A mains blade, 1.6 mm thick and 7 high, slides into a board connector and must pass 30 A to the board with under 30 K of rise, through the contact wanted here. Take x from the blade's middle, y from the connector's face and z from the board: the blade is centred at z 5.25 with 0.15 mm of play each way in x, should touch at about y 3.9 and ends at y 8. The plastic passage is 4.4 x 8.2 mm at its rear, y 21.6, and narrows slightly to its front end at y 2.45; its roof has a seat 3.1 wide at z 10.05 from y 13.5 back, with a slot 1.8 wide running 3 mm forward from there, and its floor ends at y 14.6, leaving an opening 3.25 wide. Six plated 1.45 mm holes wait at x ±1.27 and y 15.5, 18.04 and 20.58, in a board that can't be heated; we need 800,000 a year, pushed in from the rear.

Two rows of holes, one on each side of the blade, suggest a channel: two walls folded down from a bridge. It is stamped in a progressive die from 0.5 mm hard-rolled copper, which carries the current and still springs, with gold on the beam tips and tin on the tails.

Each wall has three beams, 2 mm high, so six points share the 30 A. They run straight to y = 8.5 and then slope in, so that only the knee touches the blade. The free gap of 0.85 mm makes each beam move 0.38 mm; I estimate about 2 N, to be tested.

The bridge lies against the roof seat, which pushes the tails home. Their slotted eyes are 1.6 mm wide and close in the 1.45 mm holes without heat. A tang on the bridge, 1.96 mm across its barbs, bites the 1.8 mm slot, and a step in each wall stops against the end of the floor.

The model, in CadQuery:

```python
"""Power contact. Two walls folded down from a bridge with a barbed tang, each with three spring beams and three press-in tails."""

import cadquery as cq
from math import atan2, cos, radians, sin

PITCH = 2.54
AXIS_Z = 5.25  # middle of the mating face
POWER_TAIL_Y = [15.5 + i * PITCH for i in range(3)]
KNEE_Y = 3.9
TANG_SLOT = (1.8, 1.5, 3.0)  # wide, high, deep: seat for a power contact's barbs
FLOOR_Y = 14.6
POWER_TAIL = dict(length=3.4, neck=1.1, eye=1.6, leg=0.45, tip=0.4)  # for a hole of 1.45 (1.39 to 1.54); it presses in with about 55 N
EYE_L, EYE_BELLY = 2.4, 0.5
CORNER_R, SLIT_R, EYE_R, BLEND_R = 0.2, 0.15, 0.06, 1.0  # punched corners
BARB, BARB_RELIEF, BARB_BACK = 0.08, 0.2, 0.1  # the barbs plough their own seat
POWER_T, POWER_R = 0.5, 0.5  # strip and inside bend radius
BRIDGE_TOP, TOE_Z, WALL_Y = AXIS_Z + 4.8, AXIS_Z - 4.0, (13.5, 21.5)
TANG_L, TANG_NECK, TANG_TIP, TANG_BARBS = 2.2, 1.0, 1.2, (0.6, 1.4)  # reaches forward from the bridge
BEAM_W, BEAM_SLIT = 2.0, 0.4
BEAM_ROOT = 8.5  # a beam runs straight to here and then slopes in, so that only its gilded knee touches the blade
BEAM_GAP, FLARE_L, FLARE_ANGLE = 0.8, 1.25, 25


def corners(points):
    """A face inside the points (u, v, corner radius)."""
    outline = [(u, v) for u, v, _ in points]
    face = cq.Sketch().polygon(outline + outline[:1])
    for u, v, radius in points:
        if radius:
            face = face.reset().vertices(cq.NearestToPointSelector((u, v, 0))).fillet(radius)
    return face.reset()


def strip_outline(path):
    """The bent strip around its middle line, (u, v, corner radius)."""
    headings = [atan2(v1 - v0, u1 - u0) for (u0, v0), (u1, v1) in zip(path, path[1:])]
    left, right = [], []
    for (u, v), a, b in zip(path, headings[:1] + headings, headings + headings[-1:]):
        reach = POWER_T / 2 / cos((b - a) / 2)
        du, dv = -reach * sin((a + b) / 2), reach * cos((a + b) / 2)
        if a == b:
            r_left, r_right = 0, 0
        elif b > a:
            r_left, r_right = POWER_R, POWER_R + POWER_T
        else:
            r_left, r_right = POWER_R + POWER_T, POWER_R
        left.append((u + du, v + dv, r_left))
        right.append((u - du, v - dv, r_right))
    return left + right[::-1]


def both_sides(edge):
    return edge + [(-w, v, r) for w, v, r in reversed(edge)]


def tail_edge(tail):
    """One edge of a press-in tail, from its root to its tip: (half width, z, corner radius)."""
    top, bottom = (EYE_BELLY - EYE_L) / 2, -(EYE_BELLY + EYE_L) / 2
    return [(tail["neck"] / 2, 0, 0), (tail["eye"] / 2, top, BLEND_R), (tail["eye"] / 2, bottom, BLEND_R),
            (tail["neck"] / 2, -EYE_L, BLEND_R), (tail["tip"] / 2, -tail["length"], 0)]


def eye_outline(tail):
    """The slot in a tail, which leaves two legs of even width."""
    return both_sides([(w - tail["leg"], z, r) for (w, z, _), r in zip(tail_edge(tail), (EYE_R, BLEND_R, BLEND_R, EYE_R))])


def beam_path(lead):
    """Middle line of a power beam seen from above: wall, root, knee and tip."""
    knee, flare = (BEAM_GAP + POWER_T) / 2, radians(FLARE_ANGLE)
    path = [(PITCH / 2, WALL_Y[0]), (PITCH / 2, BEAM_ROOT), (knee, KNEE_Y), (knee + FLARE_L * sin(flare), KNEE_Y - FLARE_L * cos(flare))]
    return [(x, y - lead) for x, y in path]


def tang_edge(lead):
    """One edge of the barbed tang, from its tip to the bridge: (half width, y, corner radius)."""
    front, barb = WALL_Y[0] - lead, TANG_SLOT[0] / 2 + BARB
    last, first = (front - at for at in TANG_BARBS)
    return [(TANG_TIP / 2, front - TANG_L, CORNER_R), (barb, first, 0), (barb - BARB_RELIEF, first + BARB_BACK, 0.1),
            (barb, last, 0), (TANG_NECK / 2, last + BARB_BACK, SLIT_R), (TANG_NECK / 2, front, 0)]


def wall_outline(lead, tip):
    """One wall of a power contact below its bridge, (y, z, corner radius), with beams that end at tip."""
    front, r, points = WALL_Y[0] - lead, CORNER_R, []
    for i in (1, 0, -1):
        z = AXIS_Z + i * (BEAM_W + BEAM_SLIT) + BEAM_W / 2
        points += [(front, z, SLIT_R), (tip, z, r), (tip, z - BEAM_W, r), (front, z - BEAM_W, SLIT_R)]
    points += [(front, TOE_Z, r), (FLOOR_Y, TOE_Z, 0), (FLOOR_Y, 0, r)]
    for y in POWER_TAIL_Y:
        points += [(y - w, z, c) for w, z, c in both_sides(tail_edge(POWER_TAIL))]
    return points + [(WALL_Y[1], 0, r)]


lead = 0

front, rear = WALL_Y[0] - lead, WALL_Y[1]

# bridge and walls
top, bottom = BRIDGE_TOP - POWER_T / 2, -POWER_TAIL["length"]
fold = strip_outline([(-PITCH / 2, bottom), (-PITCH / 2, top), (PITCH / 2, top), (PITCH / 2, bottom)])
contact = cq.Workplane("XZ", origin=(0, front, 0)).placeSketch(corners(fold)).extrude(front - rear)

# beams, still in one piece on each side
beam = strip_outline(beam_path(lead))
beams = cq.Workplane("XY").placeSketch(corners(beam)).extrude(BRIDGE_TOP - POWER_T - POWER_R)
contact = contact.union(beams).union(beams.mirror("YZ"))

# punched outline of the walls, beams and tails
tip = min(y for _, y, _ in beam)
outline = [(rear, BRIDGE_TOP, 0), (front, BRIDGE_TOP, 0), *wall_outline(lead, tip)]
contact = contact.intersect(cq.Workplane("YZ").placeSketch(corners(outline)).extrude(PITCH, both=True))

# eyes of the tails
eye = cq.Workplane("YZ").placeSketch(corners(eye_outline(POWER_TAIL))).extrude(PITCH, both=True)
for y in POWER_TAIL_Y:
    contact = contact.cut(eye.translate((0, y, 0)))

# barbed tang
tang = (
    cq.Workplane("XY", origin=(0, 0, BRIDGE_TOP))
    .placeSketch(corners(both_sides(tang_edge(lead))))
    .extrude(-POWER_T)
)
contact = contact.union(tang)

result = contact
```
